Close the outer end of a bearing hub on a robot's elbow lever. Measure from the hub's machined end face, outward positive.

The hub's bore is 100 mm (99.96 as machined), and its flat face is about 155 mm across. Inside, the bearing's inner ring starts at −14 mm. A 68 mm washer ends at −5, and on it sits the head of an M20 screw, 30 mm across, whose top is at +15. Screw and washer stand still while the hub turns round them.

Grease for both bearings has to enter here, from a hand gun through an M6 nipple on the axis; a relief valve at the far end opens at 0.2 bar. A rod passes beyond +50 mm. The hall is dusty and oily. 300 a year.

The cover has to clear a standing screw head, keep grease in and take a nipple, with almost no load. 6061 bar, turned from both sides, needs no tooling at 300 a year.

A spigot of 99.88 mm, 6 mm long, centres it in the bore and stops 8 mm short of the bearing, so the cover never touches the preload. The flange is 144 mm across and 7 mm thick, with four holes for M6 screws on a 126 mm circle, all on the hub's flat face. The spigot is 0.08 mm loose and the flange has no groove or gasket, so a thin film of sealant goes under the flange to keep grease in and dust out.

From there it steps up to a 104 mm cap, 24 mm high. Inside it is bored 88 mm wide up to +18, which leaves 3 mm over the screw head and 10 mm round the washer. The roof is 6 mm thick, enough for the nipple's M6 thread at its centre.

CAD program (FreeCAD, mm):

```python
"""Triangle cover."""

import math

import FreeCAD as App
import Part
from FreeCAD import Vector

CLEAR = {6: 6.6}
LEAD_IN = 0.6  # chamfer on bores, spigots and shaft ends
PLAY = 0.04  # comes off each spigot and sliding shaft
SNUG = 0.04  # comes off each bearing seat, N7 to P7

LARGE_TAPER_OD = 100  # ISO 355 30211
TRIANGLE_CIRCLE = 126

spigot = (LARGE_TAPER_OD - SNUG - 2 * PLAY) / 2
flange = 144 / 2
cap = 104 / 2
bore = 88 / 2

# half section: radius, z
section = [
    (bore + LEAD_IN, -6),
    (spigot - LEAD_IN, -6),
    (spigot, -6 + LEAD_IN),
    (spigot, 0),
    (flange - LEAD_IN, 0),
    (flange, LEAD_IN),
    (flange, 7 - LEAD_IN),
    (flange - LEAD_IN, 7),
    (cap, 7),
    (cap, 24 - LEAD_IN),
    (cap - LEAD_IN, 24),
    (0, 24),
    (0, 18),
    (bore, 18),
    (bore, -6 + LEAD_IN),
]
points = [Vector(r, 0, z) for r, z in section]
profile = Part.Face(Part.makePolygon(points + points[:1]))
cover = profile.revolve(Vector(0, 0, 0), Vector(0, 0, 1), 360)

# screws
holes = []
for k in range(4):
    angle = math.radians(45 + 90 * k)
    x = TRIANGLE_CIRCLE / 2 * math.cos(angle)
    y = TRIANGLE_CIRCLE / 2 * math.sin(angle)
    holes.append(Part.makeCylinder(CLEAR[6] / 2, 7 + 2, Vector(x, y, -1)))

# grease, M6 right through the end wall
holes.append(Part.makeCylinder(6 / 2, 8 + 1, Vector(0, 0, 24 - 8)))

result = cover.cut(holes)
Part.show(result)
```
